- The lower end of a removable upright spit. It seats on a driven spindle and carries 80 kg of meat.
- Datum: the spindle's flat end. The spindle is 28 mm in diameter.
- A cross pin, 8 mm thick and 45 mm long, has its axis 14 mm below the datum. It turns the spit with up to 20 N m, either way.
- A rotating cap lies 36 mm below the datum.
- Above: a 15 mm square stainless bar stands on the axis and is welded on. A loose plate with a 15.5 mm square hole must lie flat, 9 mm above the datum.
- The spit is lifted straight off by hand, hot and greasy, and is washed.
- 300 a year.

A cup that drops over the spindle lifts off without a tool. Its bore is 28.2 mm and 20 mm deep, so it slips on even when greasy, and its rim stays 16 mm above the cap.

The weight should rest on the spindle's end and not on the pin. The slot for the pin is therefore open below and ends 0.5 mm above it. It is 8.2 mm wide and drives in both directions.

The outside is 45 mm, as long as the pin, which leaves walls of 8.4 mm. At their mean radius of 18.3 mm, 20 N m puts 20,000 / (2 × 18.3) = 546 N on each side, little for such a wall.

The roof is 6 mm thick under a recess 34 mm wide and 3 mm deep. The bar's weld lies in that recess, so the plate sits flat on the ring around it.

It is turned from 304 bar in two set-ups, and the slot is milled.

CAD program (build123d, mm):

```python
"""Spit foot, upright as in use. z is measured from the bench: the datum, the spindle's flat end, lies at z = 304."""

from build123d import *

CUT = Mode.SUBTRACT


def mid(span):
    return (span[0] + span[1]) / 2


def size(span):
    return span[1] - span[0]


def about(centre, length):
    return centre - length / 2, centre + length / 2


SPINDLE_Z = (117, 304)
SPINDLE_NECK = 28
SPINDLE_PIN_Z = 290
SPINDLE_PIN = 8
SPIT_FOOT_D, SPIT_FOOT_Z, SPIT_RECESS = 45, (284, 313), 3


def outline(*points, mode=Mode.ADD):
    """A polygon in the sketch; a third number rounds that corner."""
    with BuildLine() as line:
        FilletPolyline([p[:2] for p in points], radius=[p[2] if len(p) > 2 else 0 for p in points], close=True)
    face = Face(line.wire())
    add(face if face.normal_at().Z > 0 else -face, mode=mode)


def block(xs, ys, zs, mode=Mode.ADD):
    with Locations((mid(xs), mid(ys), mid(zs))):
        Box(abs(size(xs)), abs(size(ys)), abs(size(zs)), mode=mode)


def turned(*points, mode=Mode.ADD):
    """A body of revolution about z, from (diameter, z) points; a third number chamfers that corner."""
    path = [Vector(p[0] / 2, p[1]) for p in points]
    profile = []
    for k, p in enumerate(points):
        nearby = (path[k - 1], path[(k + 1) % len(path)])
        profile += [path[k] + (n - path[k]).normalized() * p[2] for n in nearby] if len(p) > 2 else [path[k]]
    with BuildSketch(Plane.XZ) as sketch:
        outline(*[(p.X, p.Y) for p in profile])
    revolve(sketch.sketch, Axis.Z, mode=mode)


FOOT_SLOT = (SPINDLE_PIN + 0.2, SPINDLE_PIN_Z + SPINDLE_PIN / 2 + 0.5)

low, high = SPIT_FOOT_Z
with BuildPart() as foot:  # the recess on top takes the bar's weld
    turned((SPINDLE_NECK + 0.2, low, 1), (SPIT_FOOT_D, low, 1), (SPIT_FOOT_D, high, 1), (34, high), (34, high - SPIT_RECESS), (0, high - SPIT_RECESS),
           (0, SPINDLE_Z[1]), (SPINDLE_NECK + 0.2, SPINDLE_Z[1]))
    block(about(0, FOOT_SLOT[0]), about(0, SPIT_FOOT_D), (low, FOOT_SLOT[1]), CUT)

result = foot.part
```
